This plate is the springy sole inside a right prosthetic foot. It passes the ground load to an aluminium structure above it. We need 400 a year.

Datum: the floor under the ankle; x forward, y to the left, z up.

- It bolts up against a flat seat that falls 7° toward the toe, from x = 41 to 70; outside y = ±15 the seat runs on to 77.
- Four M6 screws from below: x = 45.9 (seat 18.9 high) and x = 62.8 (16.8 high), each at y = ±11.
- On the same plane a bumper, 36 long and 34 wide, is bonded at x = 17. It pushes down with up to about 2.5 kN.
- A soft foot shell, 240 long (x = −80 to 160) and 84 wide at the ball, is stretched over toe and heel. It grips behind x = −66 and ahead of x = 139.
- The shell's heel stands 8 above the floor, its ball on the floor. Its sole is 2.5 thick.
- Above the heel is the end of a spring blade. With the toe fully down, it leaves the heel about 8 to rise.
- Load: 1300 N on heel or toe.
- Rain, sweat, −15 to 50 °C.

The plate has to be stiff at the seat and yield at both ends. It is 6.5 mm thick under seat and bumper and thins toward heel and toe. In plan it narrows to about 40 mm behind the seat and widens at the ball. A 4 mm slit from x = 96 forward parts the toe into two leaves, which can bend separately on uneven ground. Heel and toe reach x = −70 and 146, which gives the shell an edge to grip.

It is cut from phenolic laminate: both faces are milled, the four 6.6 mm holes drilled, then the outline cut through.

That material does not carry the load. With 1300 N 80 mm behind the seat, the 55 by 6.5 mm section bears 104,000 / 387 = 270 MPa, about twice what phenolic takes. The part serves to check fit. For walking, the same shape has to be cured in carbon laminate, of about 70 GPa along the foot: the heel then rises 5.5 of the 8 mm that it has. Phenolic, of about 7 GPa, misses this too: its heel would rise ten times as far, and strike the blade. Both faces need an outer ply of glass, and the cut edges and the holes a coat of epoxy. They keep the carbon off the aluminium seat and off the stainless screws, which would join the two through the threads; bare carbon would corrode the aluminium in sweat.

CAD program (CadQuery, mm):

```python
"""Sole plate."""

import math
import cadquery as cq

ANKLE_Z = 88
SEAT_TILT = 7  # the seat falls toward the toe; SOLE_SEAT, FLOOR_TO, SOLE_SCREWS and BUMPER_X are measured from the ankle, in this tilted frame
SEAT = cq.Location((0, 0, ANKLE_Z), (0, 1, 0), SEAT_TILT)
CLEAR = {2: 2.4, 4: 4.5, 5: 5.5, 6: 6.6, 10: 10.5}
SOLE_SEAT = -63
FLOOR_TO = 78
SOLE_SCREWS = [(x, y) for x in (54, 71) for y in (-11, 11)]  # 2.6 diameters or more from the laminate's edge
BUMPER, BUMPER_X = (36, 34, 16), 25  # it is fitted 1 mm squeezed, and takes up wear
SOLE_T, HEEL_Z, BALL_AT, TOE_SPRING = 6.5, 11, (93, 1.15), 9
SOLE_PLAN = [(-53, 0, 17), (-20, -80, -60), (36, -13, 14), (78, -12, 19), (108, 12, 36), (132, 17, 14), (108, -24, 60), (36, 13, 14), (-20, 80, -60)]
TOE_SLIT = (96, 6, 4)  # from x, at y, wide


def belt(circles):
    """The outline that a belt takes round circles (x, y, r), anticlockwise; r < 0 bends it the other way, 0 is a corner."""
    runs = []
    for (ax, ay, ar), (bx, by, br) in zip(circles, [*circles[1:], circles[0]]):
        heading = math.atan2(by - ay, bx - ax) + math.asin((ar - br) / math.hypot(bx - ax, by - ay))
        right = cq.Vector(math.sin(heading), -math.cos(heading))
        runs.append((cq.Vector(ax, ay) + right * ar, cq.Vector(bx, by) + right * br))
    start = runs[0][0]
    outline = cq.Workplane("XY").moveTo(start.x, start.y)
    for (_, b), (c, _) in zip(runs, [*runs[1:], runs[0]]):
        outline = outline.lineTo(b.x, b.y)
        if (c - b).Length > 1e-6:
            outline = outline.tangentArcPoint((c.x, c.y), relative=False)
    return outline.close()


def below(corners, radii):
    """All that lies under a side view's line, its corners rounded in turn, across the whole foot."""
    points = [cq.Vector(*c) for c in corners]
    first, last = points[0], points[-1]
    line = cq.Workplane("XZ", origin=(0, 60, 0)).moveTo(first.x, first.y)
    for a, b, c, r in zip(points, points[1:], points[2:], radii):
        come, go = (b - a).normalized(), (c - b).normalized()
        back = r * math.tan(come.getAngle(go) / 2)
        p, q = b - come * back, b + go * back
        line = line.lineTo(p.x, p.y).tangentArcPoint((q.x, q.y), relative=False)
    return line.lineTo(last.x, last.y).lineTo(last.x, -40).lineTo(first.x, -40).close().extrude(120)


def sole_lines():
    """Underside and top of the sole plate: heel leaf, the flat under bumper and seat, ball and toe spring."""
    def flat(depth, *xs):
        places = [(SEAT * cq.Location((x, 0, SOLE_SEAT - depth))).toTuple()[0] for x in xs]
        return [(x, z) for x, _, z in places]
    heel, bend, arch, crest, toe = -78, -58, -35, BUMPER_X - BUMPER[0] / 2 - 9, 159
    ball, low = BALL_AT
    tip = low + (toe - ball) * math.tan(math.radians(TOE_SPRING))
    return (([(heel, HEEL_Z + 7.5), (bend, HEEL_Z), (arch, HEEL_Z), *flat(SOLE_T, crest + 1, FLOOR_TO + 2), BALL_AT, (toe, tip)], [25, 60, 30, 20, 50]),
            ([(heel, HEEL_Z + 10.4), (bend, HEEL_Z + 3.5), (arch - 1.5, HEEL_Z + 4.2), *flat(0, crest, FLOOR_TO + 2.5), (ball + 3, low + 4.5), (toe, tip + 2.3)],
             [22, 55, 36, 26, 50]))


under, top = sole_lines()
x, y, wide = TOE_SLIT
slit = cq.Workplane("XY").center(x + 40, y).slot2D(80, wide).extrude(40)
screws = (
    cq.Workplane(cq.Plane(SEAT))
    .workplane(offset=SOLE_SEAT)
    .pushPoints(SOLE_SCREWS)
    .circle(CLEAR[6] / 2)
    .extrude(20, both=True)
)

result = (
    belt(SOLE_PLAN)
    .extrude(40)
    .cut(slit)
    .intersect(below(*top))
    .cut(below(*under))
    .cut(screws)
)
```
